Between bellows and air cylinder, a vacuum valve needs a part that guides and seals its 9.97 mm shaft over a 15 mm stroke, using a 10 × 12 × 12 mm bush and a 9.5 × 1.8 mm O-ring, and throttles 5.5 bar air to the piston. From the bellows flange's top face, on the shaft's axis, that flange has a recess 23 mm wide and 1.5 mm deep and an 18 mm bore into the bellows, which must breathe to atmosphere; the 57 mm cylinder flange starts at 16 mm with a 31.1 mm bore and an O-ring groove from 35.4 to 42 mm, and the 30 mm cylinder bore starts at 18 mm. Four M4 bolts pass through on a 50 mm circle at 45° to the side port, an R 1/8 fitting enters opposite that port, bakes reach 150 °C, and each of the 1,500 a year may weigh 0.23 kg.

Weight picks the material: 38.6 cm³ is 104 g in 6061-T6 but about 305 g in stainless steel, over the 0.23 kg allowed. I turn the part, mill and drill its ports, and anodise it with the fits masked.

Bush seat and O-ring groove are cut in one chucking, so they share an axis. A 4 mm boss reaches into the bellows' bore and lets the bush start lower, which leaves 3.75 mm of metal between bush and groove. The 13 mm groove squeezes the O-ring by a nominal 16%.

A 22.9 mm spigot centres the part below. Above, a 31 mm pilot centres the cylinder; at 1.7 mm high it stops 0.3 mm short of the tube.

The Rp 1/8 thread lies at mid-height with 3.1 mm of metal above and below. From it a 1.5 mm riser, 12.5 mm off the axis, throttles the air and comes up inside the cylinder bore. A 3 × 1.5 mm channel across the underside vents the bellows.

CAD program (build123d, mm):

```python
"""Bonnet."""

from build123d import *

EDGE, PLAY = 0.3, 0.1  # broken edges; the spigot's play on the diameter in its recess
FLANGE_D = 57
BOLT_CIRCLE, BOLTS, BOLT_START = 50, 4, 45
BOLT_HOLE = 4.3
RECESS_D = 23
BONNET_T = 16
BONNET_SPIGOT, BONNET_BOSS_D, BONNET_BOSS, BONNET_BORE = 1.2, 16, 4, 10.2
BUSH_D = 12
BUSH_LENGTH = 12
AIR_THREAD_D, AIR_THREAD, AIR_D, AIR_DEPTH, AIR_Z = 9.73, 11, 8.6, 17.5, BONNET_T / 2
RISER_D, RISER_R, BREATHER_W, BREATHER, BREATHER_R = 1.5, 12.5, 3, 1.5, 9.7
PILOT_D, PILOT = 31, 1.7  # centres the cylinder
SHAFT_GROOVE = (BONNET_BORE, 13, 2.5)
SHAFT_RING_Z = 13
UP = (Align.CENTER, Align.CENTER, Align.MIN)


def circles(piece, *wanted):
    """The circular edges at these (diameter, height) places."""
    return [e for e in piece.edges().filter_by(GeomType.CIRCLE) for d, z in wanted
            if abs(2 * e.radius - d) < 0.01 and (e.arc_center - Vector(0, 0, z)).length < 0.01]


def ring(bore, d, length, z=0, mode=Mode.ADD):
    """A ring or a ring groove that rises from z."""
    with BuildSketch(Plane.XY.offset(z)) as annulus:
        Circle(d / 2)
        Circle(bore / 2, mode=Mode.SUBTRACT)
    extrude(annulus.sketch, amount=length, mode=mode)


def bolt_places():
    return PolarLocations(BOLT_CIRCLE / 2, BOLTS, BOLT_START)


with BuildPart() as p:
    ring(BONNET_BORE, FLANGE_D, BONNET_T)
    ring(BONNET_BORE, PILOT_D, PILOT, BONNET_T)
    ring(BONNET_BORE, BONNET_BOSS_D, -BONNET_BOSS)
    ring(BONNET_BORE, RECESS_D - PLAY, -BONNET_SPIGOT)
    ring(BONNET_BORE, BUSH_D, BUSH_LENGTH, -BONNET_BOSS, Mode.SUBTRACT)
    ring(*SHAFT_GROOVE, SHAFT_RING_Z - SHAFT_GROOVE[2] / 2, Mode.SUBTRACT)
    chamfer(circles(p, (FLANGE_D, 0), (FLANGE_D, BONNET_T), (BUSH_D, -BONNET_BOSS), (BONNET_BOSS_D, -BONNET_BOSS),
                    (RECESS_D - PLAY, -BONNET_SPIGOT), (PILOT_D, BONNET_T + PILOT)), EDGE)
    with bolt_places():
        Hole(BOLT_HOLE / 2)
    with Locations(Plane((0, FLANGE_D / 2, AIR_Z), z_dir=(0, 1, 0))):  # air port
        CounterBoreHole(AIR_D / 2, AIR_THREAD_D / 2, AIR_THREAD, AIR_DEPTH)
    with Locations((0, RISER_R, AIR_Z)):  # restrictor to the underside of the piston
        Cylinder(RISER_D / 2, BONNET_T, align=UP, mode=Mode.SUBTRACT)
    with BuildSketch(Plane.XY.offset(BREATHER)), Locations((FLANGE_D / 2, 0)):  # the bellows breathes here
        SlotCenterToCenter(FLANGE_D - 2 * BREATHER_R, BREATHER_W)
    extrude(amount=-BREATHER - BONNET_SPIGOT, mode=Mode.SUBTRACT)

result = p.part
```
